On a small lead screw, one ball bearing takes the thrust both ways, up to 4.5 N. This piece clamps the bearing's inner ring against a flange on the screw. The ring is 1.6 mm outside and 1.0 mm in the bore; the outer ring, which stands still, begins at 2.4 mm. From the ring's face the screw's end sticks out 1.9 mm, threaded M1 x 0.25, and some of it must stay free for a drop of thread lock. For the first 0.6 mm the piece turns inside a 2.2 mm hole. It is tightened with a tool from the end and sees the vibration of a model helicopter; 50,000 are used a year.

What matters is clamping force in very little room. I make a hexagon nut from brass C360 bar, which cuts cleanly at this size and comes with its flats finished.

Across flats it is 1.7 mm. The corners measure 1.96 mm and clear the 2.2 mm hole by 0.12 mm all round. They are chamfered at both ends down to a round face of 1.6 mm, so only the inner ring is touched, and either end may go first.

A length of 1.3 mm gives five turns of thread and leaves 0.6 mm of the screw's end for the thread lock. Tightened to 5 mN m it clamps with roughly 5 / (0.2 × 1) = 25 N, over five times the largest thrust, so the ring does not lift off the flange when the load reverses.

CAD program (CadQuery, mm):

```python
"""Collar. Its corners are chamfered, so that only a round face bears on the inner ring."""

from math import cos, radians, tan
import cadquery as cq

INNER_RING_D = 1.6
COLLAR_AF, COLLAR_L = 1.7, 1.3
TIP_THREAD_D = 1


def slope(angle):
    return tan(radians(angle))


face_r, corner_r = INNER_RING_D / 2, COLLAR_AF / 2 / cos(radians(30))
rise = (corner_r - face_r) * slope(30)

chamfered = (
    cq.Workplane("XZ")
    .polyline([(0, 0), (face_r, 0), (2 * corner_r - face_r, 2 * rise), (2 * corner_r - face_r, COLLAR_L - 2 * rise),
               (face_r, COLLAR_L), (0, COLLAR_L)])
    .close()
    .revolve(360, (0, 0, 0), (0, 1, 0))
)
collar = (
    cq.Workplane("XY")
    .polygon(6, 2 * corner_r)
    .extrude(COLLAR_L)
    .intersect(chamfered)
    .faces(">Z")
    .workplane(origin=(0, 0, COLLAR_L))
    .hole(TIP_THREAD_D)
)

result = collar
```
